A balancing machine's belt is tensioned by a long screw that draws an idler forward along a slot in the drive plate. This part holds the screw's head to the plate.

- Datums: the plate's left face, its front edge and the slot's centre line, which is level.
- The screw is an M10 socket head screw; its head is 16 mm across and 10 mm long. It lies parallel to the slot, 30 mm below it and 8.5 mm off the plate, with its head to the front.
- An 8 mm hexagon key or powered bit must reach it from the front.
- The head may turn but not travel: the screw pulls the idler forward and also pushes it back.
- The slide that carries the idler reaches 14 mm below the slot line. Its threaded lug, lower down, comes forward to 58 mm from the plate's front edge.
- Belt tension pulls the screw rearward with 400 N.
- 120 a year; dust and some oil.

The screw's head must be trapped both ways yet remain free to turn, so the abutment is a saddle that goes over it.

- **Window:** 10.5 mm long for the 10 mm head, which leaves 0.5 mm of play when the direction changes.
- **Walls:** the rear one is 12.5 mm thick and takes the belt's pull. The front one is 4 mm, as it only pushes a slack idler back.
- **Groove:** 10.4 mm wide, open towards the plate. It clears the shank behind the head and lets the 8 mm key in at the front.
- **Place:** it starts 15 mm below the slot line, 1 mm clear of the slide, and ends 3 mm short of the lug.
- **Screws:** with the slide above, both M5 screws sit below the groove, 18 mm from the pull and 13 mm apart. The moment of 400 x 18 = 7.2 N m loads each with about 550 N sideways.

Milled from S235 flat bar, 27 x 41 x 16.5 mm, and blackened.

CAD program (build123d, mm):

```python
"""Take-up abutment. A saddle that holds the head of the take-up screw both ways; a key or a powered bit reaches it from the front.

x runs back from a point 40 mm behind the plate's front edge, y down from the slot's centre line, and z off the plate's left face.
"""

import math
from build123d import *

RIGHT = (1, 0, 0)
BACK = (0, 1, 0)
UP = (0, 0, 1)
DOWN = (0, 0, -1)
CUT = Mode.SUBTRACT
TAKE_UP_H = 16.5
TAKE_UP_AXIS = (30, 8.5)
ABUTMENT_X, ABUTMENT_Y, ABUTMENT_SCREWS, ABUTMENT_SINK = (-12, 15), (15, 56), [(-5, 48), (8, 48)], 6
HEAD_ROOM, HEAD_ROOM_W, SHANK_ROOM = (-8, 2.5), 21, 10.4  # window and groove of the abutment


def mid(ends):
    return (ends[0] + ends[1]) / 2


def span(ends):
    return ends[1] - ends[0]


def at(point, z=UP, x=None):
    """A place whose z axis points along z."""
    return Location(Plane(origin=point, z_dir=z, x_dir=x or (BACK if abs(z[0]) > 0.5 else RIGHT)))


def outline(points, plane):
    """A sketch through the points; a third number is that corner's radius."""
    with BuildSketch(plane) as sketch:
        Polygon(*[p[:2] for p in points], align=None)
        for radius in sorted({p[2] for p in points if len(p) > 2}):
            fillet([v for v in sketch.vertices() if any(p[2:] == (radius,) and math.dist(p[:2], (v.X, v.Y)) < 1e-4 for p in points)], radius)
    return sketch.sketch


def prism(points, plane, depth, mode=Mode.ADD):
    extrude(outline(points, plane), depth, dir=plane.z_dir, mode=mode)


def rounded(x, y, radius):
    return [(x[0], y[0], radius), (x[1], y[0], radius), (x[1], y[1], radius), (x[0], y[1], radius)]


def about(size, centre=0):
    return centre - size / 2, centre + size / 2


def block(x, y, z, mode=Mode.ADD):
    with Locations((mid(x), mid(y), mid(z))):
        Box(abs(span(x)), abs(span(y)), abs(span(z)), mode=mode)


def rounds(d, points, way, length, mode=Mode.ADD):
    with Locations(*[at(p, way) for p in points]):
        Cylinder(d / 2, length, align=(Align.CENTER, Align.CENTER, Align.MIN), mode=mode)


def holes(d, points, way, depth):
    rounds(d, points, way, depth, CUT)


def head_window():
    return rounded(HEAD_ROOM, about(HEAD_ROOM_W, TAKE_UP_AXIS[0]), 2.5)


places = [(x, y, TAKE_UP_H) for x, y in ABUTMENT_SCREWS]
with BuildPart() as abutment:
    prism(rounded(ABUTMENT_X, ABUTMENT_Y, 2), Plane.XY, TAKE_UP_H)
    prism(head_window(), Plane.XY, TAKE_UP_H, CUT)
    block(ABUTMENT_X, about(SHANK_ROOM, TAKE_UP_AXIS[0]), (0, TAKE_UP_AXIS[1] + SHANK_ROOM / 2), CUT)
    holes(5.5, places, DOWN, TAKE_UP_H)
    holes(10, places, DOWN, ABUTMENT_SINK)

result = abutment.part
```
